- Inside a robot's hollow forearm, a motor shaft crosses from the motor on one side to an oil-filled reducer on the other. This part shields it, and keeps the oil out of the forearm.
- Datum: the floor of the motor's seat. From here a 54 mm bore runs through 23 mm of wall, across an open gap of 64 mm, and 10 mm into the far wall. It ends on a shoulder 97 mm down, which has a 46 mm opening.
- The shaft inside is 32 mm thick and turns at up to 4,500 rpm. It is pushed in from the reducer's side, and plugs into the motor's own hollow shaft. That one is 44 mm thick, turns with it, and reaches 5 mm past the datum into this part.
- Across the gap runs another spinning shaft, 20 mm thick, with its axis 40 mm from this one's.
- The oil has no pressure to speak of. The part stays in for life.
- One per robot, 400 a year.

Nothing loads this tube, so fit and clearance settle it. It is turned from S355 tube, which comes close to size and leaves little to cut.

The outside is 54.06 mm, 0.06 over the bores, so it presses into both walls; sealant at the joints closes what the press doesn't. The other shaft's surface passes 40 − 10 − 27 = 3 mm away, so the tube has no collar or bead in the gap.

The bore is 46 mm, equal to the opening in the shoulder. Oil runs through without a step, and the 32 mm shaft has 7 mm of room all round. The end of the motor's shaft has only (46 − 44) / 2 = 1 mm, which is enough between turned parts, but the bore must not be made any smaller. It leaves a wall of 4 mm, stiff enough to be pressed in without buckling.

It is 97 mm long, from the shoulder to the floor of the motor's seat. A 1 mm chamfer at each end starts it in the bores.

CAD program (build123d, mm):

```python
"""Guard tube. Its end on the shoulder lies on z = 0, and its other end, at z = 97, is level with the datum, the floor of the motor's seat."""

import math
from dataclasses import dataclass
from build123d import *

X, Y, Z = Vector(1, 0, 0), Vector(0, 1, 0), Vector(0, 0, 1)
TIGHT = 0.02  # the robot's usual press fit, on the diameter; this tube takes three times as much


def facing(normal, x=0, y=0, z=0):
    """The plane through a point that looks along one of the axes."""
    return Plane((x, y, z), x_dir=Y if normal.X else X, z_dir=normal)


def polar(radius, angle, about=(0, 0)):
    return about[0] + radius * math.cos(math.radians(angle)), about[1] + radius * math.sin(math.radians(angle))


def circle_of(radius, count, start=0.0):
    return tuple(polar(radius, start + k * 360 / count) for k in range(count))


@dataclass(frozen=True, eq=False)
class Bore:
    """A round seat sunk into the face `plane`, with a lead-in chamfer."""
    plane: Plane
    d: float
    depth: float
    lead: float = 1


@dataclass(frozen=True)
class Gear:
    module: float
    teeth: int
    backlash: float = 0.1

    @property
    def r(self):
        return self.module * self.teeth / 2

    @property
    def tip(self):
        return self.r + self.module

    @property
    def root(self):
        return self.r - 1.25 * self.module


@dataclass(frozen=True)
class Connector:
    """An angled receptacle on a motor, and its plug."""
    name: str
    thread: tuple  # diameter, pitch
    body: float
    plug: float
    cable: float
    rating: str
    grams: float

    @property
    def mouth(self):
        return facing(X, self.body / 2, 0, self.body / 2 + 1)


@dataclass(frozen=True)
class Motor:
    """An AC servo motor: its flange lies on z = 0 and its body toward +z."""
    name: str
    side: float
    length: float
    pilot: float
    circle: float
    screw: int
    spline: Gear
    kg: float
    connectors: tuple  # resolver, power

    @property
    def holes(self):
        return circle_of(self.circle / 2, 4, 45)

    @property
    def sockets(self):
        return [Plane((self.side / 2, way * self.side / 8, round(0.73 * self.length)), x_dir=-Z, z_dir=X) for way in (1, -1)]


MAIN_SPLINE = Gear(1.25, 22, 0.04)
M17 = Connector("Resolver", (17, 1), 20, 46, 8, "12 pins, 60 V 3.6 A", 40)
M40 = Connector("Large motor", (40, 1.5), 44, 78, 13, "630 V 70 A", 330)
MAIN_MOTOR = Motor("AC servo motor 400 V 6.4 kW 36 Nm with 24 V brake and resolver", 192, 260, 180, 215, 12, MAIN_SPLINE, 27, (M17, M40))
MOTOR_SPIGOT = 4
O_RING_CHAMFER = 2.8
A3_MOTOR_MOUNT = facing(Y, y=62)
GUARD_TUBE_D = 54
GUARD_TUBE_BORE = 46
A3_MOTOR_PILOT = Bore(A3_MOTOR_MOUNT, MAIN_MOTOR.pilot, MOTOR_SPIGOT + 1, O_RING_CHAMFER)
GUARD_TUBE_SEAT = Bore(A3_MOTOR_MOUNT.offset(-A3_MOTOR_PILOT.depth), GUARD_TUBE_D, 97)


def outline(points, plane=Plane.XY):
    """A sketch through corners (u, v), or (u, v, radius) where they are rounded."""
    with BuildSketch() as sketch:
        with BuildLine():
            Polyline([p[:2] for p in points], close=True)
        make_face()
        for u, v, radius in (p for p in points if len(p) > 2):
            fillet(sketch.vertices().sort_by_distance((u, v, 0))[0], radius)
    return plane.location * sketch.sketch.face()


def shaft(*steps, start=0.0, lead=0.5):
    """The outside (r, z) of a stepped shaft with chamfered ends; a step is (diameter, the z at which it ends)."""
    points, z = [], start
    for d, end in steps:
        points += [(d / 2, z), (d / 2, end)]
        z = end
    (first, _), (last, _) = points[0], points[-1]
    return [(first - lead, start), (first, start + abs(lead)), *points[1:-1], (last, z - abs(lead)), (last - lead, z)]


def bore(*steps, start=0.0, lead=0.5):
    return shaft(*steps, start=start, lead=-lead)


def lathe(outside, inside=None):
    """Revolves a piece from its outside and its bore."""
    revolve(outline(outside + (inside or [(0, outside[0][1]), (0, outside[-1][1])])[::-1], Plane.XZ), Axis.Z)


GUARD_TUBE_OUTSIDE, GUARD_TUBE_INSIDE = shaft((GUARD_TUBE_D + 3 * TIGHT, GUARD_TUBE_SEAT.depth), lead=1), bore((GUARD_TUBE_BORE, GUARD_TUBE_SEAT.depth))

with BuildPart() as part:
    lathe(GUARD_TUBE_OUTSIDE, GUARD_TUBE_INSIDE)

result = part.part
```
